At each end of a 660 V circuit breaker, a lid closes the front of three bays that hold live cable lugs. The same part serves both ends, so 40,000 are needed a year.

Datum: the lid's seat on the case is z = 0, the case centre x = y = 0, mm.

- The seat runs from y = 77.6 to 112 and is 224 wide. At its inner edge the case front stands 7.7 above it.
- The bays are 60 wide, at x = 0 and ±75, and open from y = 84 outward.
- Threaded M4 bushes lie at (±37.5, 76.5), in round notches 13.7 across, level with the seat.
- M4 heads (2.6 high) and washers (9 across, 0.8 thick) must lie below the lid's front.
- With the lid on, a driver must reach M5 panel screws at (±37.5, 88.5) and M5 case screws, with 8.5 heads, at (±37.5, 102).
- At the supply end hot arc gas passes beneath it.

The lid has to insulate and stand hot gas, and 40,000 a year justify a mould. I use compression-moulded glass-filled polyester (BMC).

It is a bar 224 mm long with a crowned front, 8 mm high beside the case and 4.5 mm at the outer end. The bushes lie inboard of the lid's straight edge, so two round ears, 11.5 mm across, reach into the case's notches.

From each ear a sunk strip runs outward, 14 mm wide and crossed by one rib, with its floor at 3.5 mm. Washer and head then end at 3.5 + 0.8 + 2.6 = 6.9 mm, below the front. The same strips hold the driver holes: 7.5 mm over the panel screws, and 9 mm over the case screws, which lets their heads through.

Over each bay the lid is cored 3.5 mm deep. This leaves a roof of about 3 to 5 mm, close to the thickness of the strips, instead of a solid block.

The part in build123d (millimetres):

```python
"""Terminal cover."""

from math import radians, tan
from build123d import *

WIDTH = 225
HEIGHT = 225
DEPTH = 103
END, PITCH, DRAFT = HEIGHT / 2, 75, 1
POLES, PARTITIONS = (-PITCH, 0, PITCH), (-PITCH / 2, PITCH / 2)
BAY_W = 61
LID_R = 2
STEP_U, STEP_H, LID_END, LID_FLOOR, STRIP_W, STRIP_END, EAR_D = 77.5, 95, 112, 3.5, 14, 109, 11.5
EAR_U = 76.5
MOUNT_U = 88.5
STRIP_RIB_U = 95
COVER_SCREW_U = 102
PLAY = 0.2
CUT, KEEP = Mode.SUBTRACT, Mode.INTERSECT


def block(w, l, start, end, mode=Mode.ADD, draft=DRAFT, rotation=(0, 0, 0)):
    """A moulded block or pocket, w x l at height start, that narrows by its draft on the way to end."""
    lean = 2 * abs(end - start) * tan(radians(draft))
    rims = [Wire.make_rect(a, b, Plane.XY.offset(z)) for a, b, z in ((w, l, start), (w - lean, l - lean, end))]
    return BasePartObject(Solid.make_loft(rims, ruled=True), rotation=rotation, mode=mode)


def post(d, start, end, mode=Mode.ADD, draft=DRAFT):
    """A round boss or hole, d across at height start."""
    plane, high = Plane((0, 0, start), z_dir=(0, 0, end - start)), abs(end - start)
    solid = Solid.make_cone(d / 2, d / 2 - high * tan(radians(draft)), high, plane) if draft else Solid.make_cylinder(d / 2, high, plane)
    return BasePartObject(solid, mode=mode)


def at_poles(*us):
    return Locations(*[(x, u) for x in POLES for u in us])


def at_partitions(*us):
    return Locations(*[(x, u) for x in PARTITIONS for u in us])


inner, high = STEP_U + PLAY + 0.1, DEPTH - STEP_H
with BuildPart() as lid:
    with BuildSketch(Plane.YZ):
        with BuildLine():
            crown = ThreePointArc((inner, high), (STRIP_RIB_U, high - 0.3), (LID_END, 4.5))
            Polyline(crown @ 1, (LID_END, 0), (inner, 0), crown @ 0)
        make_face()
    extrude(amount=WIDTH, both=True)
    with Locations((0, (inner + LID_END) / 2)):
        block(WIDTH - 1, LID_END - inner, 0, high + 2, KEEP)
    fillet(lid.edges().filter_by(lambda e: e.center().Z > 1 and abs(e.center().X) > END - 2 and e.center().Y > inner + 1), LID_R)
    with at_partitions(EAR_U):
        post(EAR_D, 0, LID_FLOOR)
    for start, end in ((EAR_U - 5, STRIP_RIB_U - 1.2), (STRIP_RIB_U + 1.2, STRIP_END)):
        with at_partitions((start + end) / 2):
            block(STRIP_W, end - start, high + 1, LID_FLOOR, CUT)
    with at_poles(STRIP_RIB_U - 2):  # cored out
        block(BAY_W - 8, 22, 0, LID_FLOOR, CUT)
    for u, d in ((EAR_U, 4.5), (MOUNT_U, 7.5), (COVER_SCREW_U, 9)):
        with at_partitions(u):
            post(d, LID_FLOOR, 0, CUT)

result = lid.part
```
